- The face of a small robot: a light-coloured front through which a lit digit shows.
- Datum: the head's centreline; heights z are from the neck's nod axis.
- It lies behind an opening in the head's frame, 44.5 wide at z = 60 and 31 wide at z = 15.5, with corners of radius 2. A rim 1.7 outside that opening surrounds it.
- A seven-segment display presses from behind and leaves 2 of depth.
- The digit is centred at z = 37.5. Its segments lie on a grid 12 wide and 12 high for each half, leaning 5°.
- Seen from a metre away; touched by pupils.
- 200 a year.

Between frame and display there are 2 mm, so the mask is a 2 mm sheet, held without screws of its own. White acrylic gives the light face, and a laser cuts outline and windows together.

The outline follows the opening with a lap of about 1.5 mm all round. That hides the edge and leaves 0.2 mm to the rim, which centres the mask so that its windows meet the segments.

Seven round-ended slots let the light out, three level and four leaning by 5° as the digit does. Each is 9.6 mm long on the 12 mm grid and 2 mm wide. Where slots meet at a corner, a bridge of about 1 mm stays between them. The bridges hold the two inner fields of the digit in place and keep neighbouring segments apart to the eye.

CAD program (CadQuery, mm):

```python
"""Face mask. White mask with a window for each of the display's seven segments.

Drawn flat: y is the height above the nod axis, the front faces +z, and z = 0 is the middle of the sheet.
"""

import math
import cadquery as cq

FACE = (44.5, 60, 31, 15.5)                 # the frame's opening: width and height of its top edge, then of its bottom edge
FACE_LAP = 1.5
FACE_THICK = 2
DIGIT_Z, DIGIT_PITCH, DIGIT_SLANT, SEGMENT = 37.5, 12, 5, 2


def trapezoid(sizes, grow=0):
    top_width, top, bottom_width, bottom = sizes
    return [(-bottom_width / 2 - grow, bottom - grow), (bottom_width / 2 + grow, bottom - grow), (top_width / 2 + grow, top + grow), (-top_width / 2 - grow, top + grow)]


skew = math.tan(math.radians(DIGIT_SLANT))
face = (
    cq.Workplane("XY")
    .polyline(trapezoid(FACE, FACE_LAP))
    .close()
    .extrude(FACE_THICK / 2, both=True)
    .edges("|Z")
    .fillet(2 + FACE_LAP)
)
segments = (
    cq.Workplane("XY")
    .pushPoints([(k * DIGIT_PITCH * skew, DIGIT_Z + k * DIGIT_PITCH) for k in (-1, 0, 1)])
    .slot2D(DIGIT_PITCH - 2.4, SEGMENT)
    .pushPoints([((j + k * skew) * DIGIT_PITCH / 2, DIGIT_Z + k * DIGIT_PITCH / 2) for j in (-1, 1) for k in (-1, 1)])
    .slot2D(DIGIT_PITCH - 2.4, SEGMENT, 90 - DIGIT_SLANT)
    .extrude(FACE_THICK, both=True)
)

result = face.cut(segments)
```
